Each upright of a gantry is a pair of 15 mm steel plates, 124 apart, joined along the bottom by feet and at the top by a cap. I want a cross-piece between them that keeps them parallel, and that can be used to set the gap while the upright is welded.

Datum: the point midway between the plates, 120 above their lower edge. Both plates have 6.6 mm holes there, 30 below and 70 above. On one upright a cable duct with a 3 mm wall is held by the same outer screws, which are M6 x 25.

The cap is 109 above datum. Behind, a belt roller stands 44 away, or 10 when it is backed off its belt; in front the plates end 16 away. The cross-piece must come out later to give access to the belt. Sideways force at the top of an upright: 1.35 kN, 229 above the lower edge. 40 a year.

It has to be removable and also act as a welding gauge, so its length matters most: 124, sawn square from 12 mm flat bar. Mild steel is enough. The plates are pulled against its ends, and those ends set the gap.

It stands 200 high, from 100 below datum to 100 above, so it passes 9 under the cap and spreads the grip over most of the plates' height. At 12 thick it stays 10 inside the plates' front edge and 4 clear of the roller when that is backed off.

Each end has two M6 threads, 12 deep, which leaves 3 mm of steel beside the screw. Under the duct a 25 mm screw still enters 7. If the web alone took the whole side force, each end would see 1,350 x 0.229 / 2 = 155 N m, or 1.55 kN on screws 100 apart. An M6 clamps with several times that.

The part in build123d (millimetres):

```python
"""Upright web. It also spaces the plates while they are welded."""

from build123d import *

UP = (0, 0, 1)
RIGHT = (1, 0, 0)
BACK = (0, 1, 0)
SIDES = (-1, 1)


def grid(first, second):
    return [(a, b) for a in first for b in second]


PITCH = {3: 0.5, 4: 0.7, 5: 0.8, 6: 1, 8: 1.25, 10: 1.5, 12: 1.75, 14: 2, 16: 2, 20: 2.5}
TAP_DRILL = {3: 2.5, 4: 3.3, 5: 4.2, 6: 5, 8: 6.8, 10: 8.5, 12: 10.2, 14: 12, 16: 14, 20: 17.5}
UPRIGHT_GAP = 124
WEB_H = 200
WEB_T = 12
WEB_BOLTS = (-30, 70)


def at(x=0, y=0, z=0, way=UP, xdir=None):
    """A frame whose z points along way."""
    return Location(Plane((x, y, z), x_dir=xdir or (BACK if way[0] else RIGHT), z_dir=way))


def spots(way, level, points):
    """Frames on the face that looks along way; points give the other two coordinates in the order x, y, z."""
    axis = [abs(c) for c in way].index(1)
    return [at(*p[:axis], level, *p[axis:], way=way) for p in points]


def span(size):
    return size if isinstance(size, tuple) else (-size / 2, size / 2)


def block(x, y, z, mode=Mode.ADD):
    """A box; each size is a (from, to) pair or a width about the middle."""
    (x0, x1), (y0, y1), (z0, z1) = span(x), span(y), span(z)
    with Locations((x0, y0, z0)):
        Box(x1 - x0, y1 - y0, z1 - z0, align=Align.MIN, mode=mode)


def holes(frames, d, depth):
    with Locations(*frames):
        Cylinder(d / 2, depth, align=(Align.CENTER, Align.CENTER, Align.MAX), mode=Mode.SUBTRACT)


def blind_threads(frames, m, depth):
    holes(frames, m, depth)
    holes(frames, TAP_DRILL[m], depth + 3 * PITCH[m])


with BuildPart() as p:
    block(UPRIGHT_GAP, WEB_T, WEB_H)
    for s in SIDES:
        blind_threads(spots((s, 0, 0), s * UPRIGHT_GAP / 2, grid([0], WEB_BOLTS)), 6, 12)

result = p.part
```
